Job: hold a clear dome on the end of a camera plane's pod, so that it can be taken off to reach the camera. Datum is the flat end face of the collar that the dome sits on.

The dome's flange is 91 mm across and 0.8 thick. Its shell is 81.2 across at the flange's outer face and 80 across 2.2 mm further out. The collar is 96.1 across near its face and 96.4 at a step 10 mm behind it; the outer edge of the face has a 0.6 mm bevel. Two pilot holes for 2.2 × 6.5 tapping screws lie opposite each other, 6 mm behind the face; solid material there runs from a radius of 43.3 to 48.1.

The pod is 100 across; stay within 104. The wind pulls at the dome with about 2 N, and the ring brushes through tall grass. We need 6,000 a year, two for each plane.

The ring has to press on the flange and on nothing else. Its lip is therefore 0.8 mm above the collar's face, the flange's own thickness, and its skirt ends 0.3 mm short of the collar's step.

The lip is 2.2 mm thick and reaches in to a radius of 41.2 mm. That covers 4.3 mm of the flange and leaves 0.6 mm or more to the dome's shell. The skirt, 2 mm thick, slides over the collar with about 0.3 mm on the radius. Two 2.4 mm holes let the screws pass and bite in the collar, where they lock the ring against pulling off.

Grass should slide over the edge, so the outer corner has a 4 mm round. The inner corner has 1.8 mm, which keeps the wall even and avoids a sink mark.

Moulded ABS suits the number and takes knocks. The bore widens toward the skirt for the core, and the cross holes are drilled in a jig.

The model, in FreeCAD:

```python
"""End ring. z points out of the pod; z = 0 lies 26 mm behind the collar's end face."""

import FreeCAD as App
import Part
from FreeCAD import Vector

POD_R = 50
COLLAR_STEP = 16
COLLAR_L = 26
COLLAR_LIP_R = 48.2
RING_R, RING_END, RING_MOUTH_R, RING_ROUND = 50.5, 29, 41.2, 4
RING_SCREW_Z = 20
DOME_T = 0.8
drilled = True


def circles(shape, z, r_min):
    """The circular edges at height z with a radius above r_min."""
    return [e for e in shape.Edges if isinstance(e.Curve, Part.Circle)
            and abs(e.Curve.Center.z - z) < 0.01 and e.Curve.Radius > r_min]


inner, under = COLLAR_LIP_R + 0.15, COLLAR_L + DOME_T
points = [(RING_R, COLLAR_STEP + 0.3), (RING_R - 0.2, RING_END), (RING_MOUTH_R, RING_END), (RING_MOUTH_R, under), (inner, under), (inner + 0.15, COLLAR_STEP + 0.3)]
section = Part.Face(Part.makePolygon([Vector(x, 0, z) for x, z in points + points[:1]]))
ring = section.revolve(Vector(0, 0, 0), Vector(0, 0, 1), 360)
ring = ring.makeFillet(RING_ROUND, circles(ring, RING_END, RING_MOUTH_R + 1))
ring = ring.makeFillet(RING_ROUND - 2.2, circles(ring, under, inner - 0.01))
if drilled:
    ring = ring.cut(Part.makeCylinder(1.2, 3 * POD_R, Vector(-1.5 * POD_R, 0, RING_SCREW_Z), Vector(1, 0, 0)))

result = ring
Part.show(result)
```
